One of these stands at each side of a drone's nose camera, carries it and shields its lens; 2,400 a year. Measured from the camera's tilt axis, the floor plate lies 14.75 mm below, with M3 screws 5.5 mm ahead and 12.5 mm behind that enter up to 6 mm, and the deck lies 14.75 mm above, with one 1 mm behind that enters 4.5 mm; all three lie 14.5 mm from the aircraft's centreline. The camera is 20 mm wide, its lens, 18 mm across, reaches 15.5 mm ahead of the axis, and it tilts from 0 to 40° up on two M2 screws a side with 3.8 mm heads, one on the axis and one 6.5 mm behind it, through a soft damper with a 3.5 mm deep plug that seats in this piece; the tilt must end at firm stops, and the deck adds up to 10 N.

The nose hits things first, so I mill the plate from aluminium 7075-T6. Its 6 mm thickness leaves 1.5 mm of metal on each side of the M3 threads that enter its edges, and 0.7 mm at their very mouths, where the bevels run.

One window does two jobs. It is 14 × 8.2 mm, turned 20° to match the middle of the tilt, and seats the damper's plug. The rear screw's head swings in its outer part. At 20° either way the head has moved 6.5 × sin 20° = 2.2 mm, and with its 1.9 mm radius it meets the window's long side. Those are the stops, with no added part.

The front edge runs up to about 21 mm ahead of the axis, past the lens. At full tilt the lens's upper rim rises above the plate, and something above the deck must cover it there.

Both faces have the same 0.8 mm bevel and the threads lie at mid-thickness, so one piece serves left and right. A 4 mm slot near the front is also cut through.

The part in build123d (millimetres):

```python
"""Camera plate. Lies flat: its x runs toward the tail and its y up, and the camera's tilt axis passes through PIVOT, not the origin. Bevelled on both faces, so it serves either side."""

import math
from build123d import *

ARM_Z = 6
ARM_T = 5
PLATE_T = 2.5
BAY = 22
ARM_TOP = ARM_Z + ARM_T
MID_TOP = ARM_TOP + PLATE_T
TOP_Z = MID_TOP + BAY
POST_X = 14.5
NOSE_SCREW = (POST_X, -70)
CHIN_SCREW, CHEEK_SCREW = (POST_X, -76.5), (POST_X, -58.5)  # under the camera plates
M3_CORE = 2.5
CHEEK_T, CHEEK_BEVEL = 6, 0.8
CHEEK_EDGE = [(-54, ARM_Z, 2), (-54, 15, 4), (-58, 22, 6), (-62, TOP_Z, 2), (-82, TOP_Z, 4), (-88.5, 29.5, 8), (-92.5, 15, 3), (-82, ARM_Z, 4)]  # ahead of the lens, but for its upper rim at the steeper tilts
CHEEK_SLOT, CHEEK_SLOT_W = [(-83, 25), (-85.5, 16.5)], 4
CHEEK_TAP, CHEEK_TOP_TAP, DRILL_PAST = 7, 5.5, 1.5
PIVOT = (-71, 20.75)
TILT_MID = 20
TILT_SWING = 20
LOCK_R = 6.5
SEAT_L, SEAT_R, SEAT_BACK, CAMERA_SCREW_HEAD = 14, 3, 2.5, 3.8  # damper window
SEAT_H = 2 * LOCK_R * math.sin(math.radians(TILT_SWING)) + CAMERA_SCREW_HEAD  # its long sides stop the rear screw's head
UP = (Align.CENTER, Align.CENTER, Align.MIN)


def outline(corners):
    """A face inside corners (x, y, radius)."""
    if sum(a[0] * b[1] - a[1] * b[0] for a, b in zip(corners, [*corners[1:], corners[0]])) < 0:
        corners = corners[::-1]
    with BuildSketch() as sketch:
        with BuildLine():
            FilletPolyline([c[:2] for c in corners], radius=[c[2] for c in corners], close=True)
        make_face()
    return sketch.face()


CHEEK_HOLES = [(CHIN_SCREW[1], ARM_Z, 1, CHEEK_TAP), (CHEEK_SCREW[1], ARM_Z, 1, CHEEK_TAP), (NOSE_SCREW[1], TOP_Z, -1, CHEEK_TOP_TAP)]

with BuildPart() as part:
    extrude(outline(CHEEK_EDGE), CHEEK_T)
    chamfer(part.edges().group_by(Axis.Z)[0] + part.edges().group_by(Axis.Z)[-1], CHEEK_BEVEL)
    with BuildSketch():
        with Locations(Location(PIVOT, -TILT_MID) * Pos(SEAT_BACK, 0)):
            RectangleRounded(SEAT_L, SEAT_H, SEAT_R)
        SlotArc(Edge.make_line(*CHEEK_SLOT), CHEEK_SLOT_W)
    extrude(amount=CHEEK_T, mode=Mode.SUBTRACT)
    for y, z, way, depth in CHEEK_HOLES:
        with Locations(Plane((y, z, CHEEK_T / 2), z_dir=(0, way, 0))):
            Cylinder(1.5, depth, align=UP, mode=Mode.SUBTRACT)  # M3
            Cylinder(M3_CORE / 2, depth + DRILL_PAST, align=UP, mode=Mode.SUBTRACT)

result = part.part
```
